The fixed part of a small drone motor holds its stator and both bearings. Heights are from the mounting face. Four M3x8 screws come up through a 3.5 mm pad, on crossed pairs 16 and 19 mm apart, at 45 degrees to the line of the motor leads. Two ball bearings, 7.938 mm outside and 3.571 mm wide, have their outer faces at 0.3 and 22.7 mm.

The stator has a 10 mm bore, is 12 mm long and starts at 7 mm. Below it the coils come in to 6.3 mm radius and down to 5.3 mm height. A rotor 27.8 mm across turns above 5.5 mm. Three 1.8 mm leads leave side by side at 1.4 mm height, and cooling air must pass. The base carries 5 N of upward thrust and 0.11 N m of reaction in dry, dusty air. The yearly need is 18,000.

Both bearings must be in line, so one turned piece of 6061-T6 carries them. Its seats are 7.93 mm, a light press that leaves the balls their play. Between them the bore narrows to 6.5 mm, which gives each bearing a shoulder.

The tube is 9.95 mm outside, so the stator slides on and is bonded. A collar 11.6 mm across sets it at 7 mm and stays inside the coils. The wall round the upper bearing is 1.0 mm.

Milling cuts the foot into four legs, 6.5 mm wide, placed over the screws. The gaps pass air and the leads. A 1 mm thick rim joins the legs and stops 0.5 mm below the rotor. The M3 threads run through 5 mm of leg: an 8 mm screw engages 4.5 mm and ends 0.8 mm short of the winding. Anodising protects the finished part, except in the bearing seats: a coat 0.01 mm thick would close them to about 7.92 mm, which raises the press from 0.008 to 0.018 mm and takes up the play of the balls. Both ends of the tube are therefore plugged during anodising.

CAD program (OpenSCAD, mm):

```openscad
// Motor base.

$fn = 96;

MOTOR_PITCHES = [16, 19];
MOTOR_TURN = 45;
MOTOR_SCREW_D = 3;
MOTOR_D = 27.8;
BEARING_D = 7.94;
BEARING_W = 3.57;
BEARING_SEAT = BEARING_D - 0.01;
BASE_T = 5;
BASE_FOOT_D = 24;
RIM_T = 1;
RIM_BORE = 24.8;
LEG_W = 6.5;
WINDOW_ROUND = 4;
VENT_ROUND = 1.6;
STATOR_BORE = 10;
STATOR_Z = 7;
TUBE_D = STATOR_BORE - 0.05;
TUBE_BORE = 6.5;
TUBE_TOP = 22.7;
COLLAR_D = 11.6;
BEARING_Z = [0.3, TUBE_TOP - BEARING_W];
EDGE = 0.3;  // lead-in and broken edges
eps = 0.01;

module motor_screw_places() {
    for (k = [0:3])
        rotate(MOTOR_TURN + 90 * k)
            translate([MOTOR_PITCHES[k % 2] / 2, 0])
                children();
}

// The gap between two legs of the base, out to x = reach.
module window_outline(reach) {
    apex = LEG_W / sqrt(2);
    polygon([[apex, 0], [reach, apex - reach], [reach, reach - apex]]);
}

module blank() {
    r = MOTOR_D / 2;
    seat = BEARING_SEAT / 2;
    rotate_extrude()
        polygon([
            [seat + EDGE, 0],
            [BASE_FOOT_D / 2, 0],
            [r, BASE_T - RIM_T],
            [r, BASE_T],
            [COLLAR_D / 2, BASE_T],
            [COLLAR_D / 2, STATOR_Z],
            [TUBE_D / 2, STATOR_Z],
            [TUBE_D / 2, TUBE_TOP - EDGE],
            [TUBE_D / 2 - EDGE, TUBE_TOP],
            [seat + EDGE, TUBE_TOP],
            [seat, TUBE_TOP - EDGE],
            [seat, BEARING_Z[1]],
            [TUBE_BORE / 2, BEARING_Z[1]],
            [TUBE_BORE / 2, BEARING_Z[0] + BEARING_W],
            [seat, BEARING_Z[0] + BEARING_W],
            [seat, EDGE]
        ]);
}

module gap() {
    offset(r = WINDOW_ROUND) offset(delta = -WINDOW_ROUND)
        window_outline(MOTOR_D);
}

module vent() {
    offset(r = VENT_ROUND) offset(delta = -VENT_ROUND)
        intersection() {
            gap();
            circle(d = RIM_BORE);
        }
}

difference() {
    blank();
    for (angle = [0:90:270])
        rotate(angle)
            translate([0, 0, -eps]) {
                linear_extrude(BASE_T - RIM_T + eps) gap();
                linear_extrude(BASE_T + 2 * eps) vent();
            }
    motor_screw_places()
        translate([0, 0, -eps])
            cylinder(d = MOTOR_SCREW_D, h = BASE_T + 2 * eps);
}
```
